Under a hen coop's thin roof sheets, cross bars hold the sheet up and fasten the roof to the gables. Each coop has four, so we make 20,000 a year.

Take the sheet's underside as datum. The bar is bonded to it along a flat strip 60 mm wide between two ribs. The gables' inner faces are 675 mm apart. At each end an M6 thumb screw comes through the gable, 38 mm below the sheet, and reaches 20 mm past the gable's inner face. The buyer undoes these screws to clean the coop, so the threads must last.

A person may rest a hand on the roof with 100 N at mid-span. The bar sees damp air and -20 to 45 °C.

A hand load at mid-span asks for depth, so the bar stands on edge: 45 mm deep and 22 mm wide, with 2 mm walls. Leaving the screw ports out of the sum, the stress is 100 x 674 / 4 x 22.5 / 63,700 = 6 MPa and the sag about 3.5 mm. Laid flat, the same bar would sag more than three times as far.

It is extruded in rigid PVC and sawn to 674 mm, which leaves 0.5 mm at each gable. The 22 mm edge bonds to the flat of the sheet, clear of the ribs.

The screws need solid material in a hollow bar. The section therefore carries round ports, each with a 5 mm core, on webs that join both sides. One port lies 7 mm from the lower edge, exactly 38 mm below the sheet. It is tapped M6 for 26 mm at both ends, so a 20 mm screw never bottoms. A second port by the upper edge makes the section symmetrical and stays untapped.

The part in FreeCAD (millimetres):

```python
"""Roof support, drawn on its side: +Y points up to the sheet, whose underside is at y = 38. The tapped port lies on the x axis."""

import FreeCAD as App
import Part
from FreeCAD import Vector

SIDES = (1, -1)  # right, left
HALF = 350  # half the width of pen and house
T, PLAY = 10, 0.2  # thickness of boards and sheet, play on each side of them
M6 = 6
M6_CORE = 5
LIP = 2.3
POST_T = T + 2 * PLAY + 2 * LIP
WALL_X = HALF - POST_T / 2
FLAT_W, FLAT_H, PORT_AT, PORT_TAP = 45, 22, 7, 26  # the flat bar of roosts and supports
PORTS = (0, FLAT_W - 2 * PORT_AT)
ROOF_BAR_L = 2 * WALL_X - T - 1


def flat_section(length, ports=PORTS):
    """The origin is on the first screw port."""
    x = -length / 2
    along = Vector(1, 0, 0)

    outside = Part.makeBox(length, FLAT_W, FLAT_H, Vector(x, -PORT_AT, -FLAT_H / 2))
    outside = outside.makeFillet(3, [e for e in outside.Edges if e.Length > FLAT_W + 1])
    inside = Part.makeBox(
        length, FLAT_W - 4, FLAT_H - 4, Vector(x, 2 - PORT_AT, 2 - FLAT_H / 2)
    )

    ribs = []
    cores = []
    for port in ports:
        ribs.append(Part.makeBox(length, 2, FLAT_H - 2, Vector(x, port - 1, 1 - FLAT_H / 2)))
        ribs.append(Part.makeCylinder(PORT_AT - 1.5, length, Vector(x, port, 0), along))
        cores.append(Part.makeCylinder(M6_CORE / 2, length, Vector(x, port, 0), along))

    return outside.cut(inside).multiFuse(ribs).cut(cores).removeSplitter()


length = ROOF_BAR_L
taps = PORTS[:1]
ports = PORTS

bar = flat_section(length, ports)
for side in SIDES:
    for port in taps:
        bar = bar.cut(
            Part.makeCylinder(
                M6 / 2, PORT_TAP, Vector(side * length / 2, port, 0), Vector(-side, 0, 0)
            )
        )

result = bar
Part.show(result)
```
